Last gear and output shaft of a small wheel drive. Z runs along its axis, from the outer face of the gear case's 2 mm floor into the case.

Bronze bushes of 8 mm bore fill z -2 to 2 and z 10.1 to 14.1, where the cover closes. The driving pinion has 12 teeth of module 0.7, 20°, profile shift +0.3, lies 21 mm off and spans z 2.2 to 7.4. The ratio is 4:1. Between z 7.4 and 10.9 another gear comes within 6.2 mm of the axis. The case is 18.5 mm in radius.

The wheel's middle is at z -9. Its hexagon socket is 6.76 mm across flats at its mouth, z -4, tapers 0.5° a side and ends at z -11.5. Each corner of its floor has a dimple 1.6 wide and 0.5 deep. A 2.9 mm screw enters 7 mm through that floor.

Torque is 0.11 N·m, 0.5 at peak; speed 87 rpm; wheel load up to 30 N. Greased. 100,000 a year.

Gear and shaft are one moulding in PA6, so no joint between them has to carry the 0.5 N·m.

A ratio of 4:1 asks for 48 teeth, with a shift of -0.3 to keep the 21 mm centres. They are 4.5 mm wide, z 2.2 to 6.7, which stays clear of the other gear. At peak the teeth carry 500 / 16.8 = 30 N, about 27 MPa with a form factor of 0.35.

The face is cored to a 2.4 mm web with a 1.5 mm rim under the teeth, so that it cools evenly and stays round. The journals are 7.88 mm. The gear's face and a 9.6 mm shoulder stand between the bushes with 0.4 of end play.

The hexagon is 6.6 mm across flats and tapers 0.5° a side like its socket, so the play is even all along. The shaft is hollow from the case end, and a pilot for the screw enters from the other. The gate sits on a corner of the hexagon's end, where a dimple takes its mark.

CAD program (CadQuery, mm):

```python
"""Wheel gear."""

from math import acos, cos, degrees, pi, radians, sin, tan
import cadquery as cq


def polar(r, angle, at=(0, 0)):
    return at[0] + r * cos(radians(angle)), at[1] + r * sin(radians(angle))


DRAFT = 1.0
SMALL, LARGE = 2.2, 2.9  # thread-forming screws
PILOT = {SMALL: 1.7, LARGE: 2.3}
SHIFT = 0.3
BACKLASH = 0.16
WHEEL_TRAIN = [(0.7, 12, 48), (0.6, 12, 48), (0.5, 12, 48)]
WHEEL_GEAR_Z = (2.2, 6.7)
CASE_DEPTH = 11.1
TRACK = 229
ARM_Y = 123.5
WHEEL_AT = TRACK / 2 - ARM_Y
BUSH = (8, 11, 4)
HEX = 6.6


def up(z):
    return cq.Workplane("XY", origin=(0, 0, z))


def down(z):
    return up(z).workplane(invert=True)


def teeth(module, count, shift):
    """An involute spur gear of 20 degrees, a tooth on +X."""
    involute = lambda a: tan(a) - a
    pitch, pressure = module * count / 2, radians(20)
    base, tip, root = pitch * cos(pressure), pitch + module * (1 + shift), pitch - module * (1.25 - shift)
    half = lambda r: degrees((pi / 2 + 2 * shift * tan(pressure) - BACKLASH / 2) / count + involute(pressure) - involute(acos(min(base / r, 1))))
    middle = (root + tip) / 2
    outline = cq.Workplane("XY").moveTo(*polar(root, -half(root)))
    for k in range(count):
        a = 360 * k / count
        if k:
            outline = outline.lineTo(*polar(root, a - half(root)))
        outline = (
            outline.threePointArc(polar(middle, a - half(middle)), polar(tip, a - half(tip)))
            .lineTo(*polar(tip, a + half(tip)))
            .threePointArc(polar(middle, a + half(middle)), polar(root, a + half(root)))
        )
    return outline.close()


def core_web(module, count, hub, z0, z1):
    """The core of a gear's face from z0 to z1, between hub and rim."""
    rim = module * (count / 2 - 1.25 - SHIFT) - 1.5
    low = 0.1 if z1 > z0 else -0.1
    return (
        cq.Workplane("XZ")
        .polyline([(hub, z0 - low), (rim, z0 - low), (rim - 0.15, z1), (hub + 0.15, z1)])
        .close()
        .revolve(360, (0, 0, 0), (0, 1, 0))
    )


(m, _, count), (z0, z1) = WHEEL_TRAIN[0], WHEEL_GEAR_Z
top, end = CASE_DEPTH + 2.7, WHEEL_AT - 2.5

gear = teeth(m, count, -SHIFT).extrude(z1 - z0).translate((0, 0, z0))
gear = gear.cut(core_web(m, count, 5, z1, 4.6))
gear = gear.union(up(z1).circle(9.6 / 2).extrude(CASE_DEPTH - 1.2 - z1, taper=DRAFT))
gear = gear.union(up(CASE_DEPTH - 1.2).circle((BUSH[0] - 0.12) / 2).extrude(2.7 + 1.2))
gear = gear.union(up(-3.4).circle((BUSH[0] - 0.12) / 2).extrude(z0 + 3.4))
gear = gear.union(down(-3.4).polygon(6, HEX / cos(pi / 6)).extrude(-3.4 - end, taper=0.5))
gear = gear.cut(down(top).circle(4.6 / 2).extrude(top, taper=DRAFT))
gear = gear.cut(up(end).circle((PILOT[LARGE] + 0.1) / 2).extrude(-end, taper=0.6))

result = gear
```
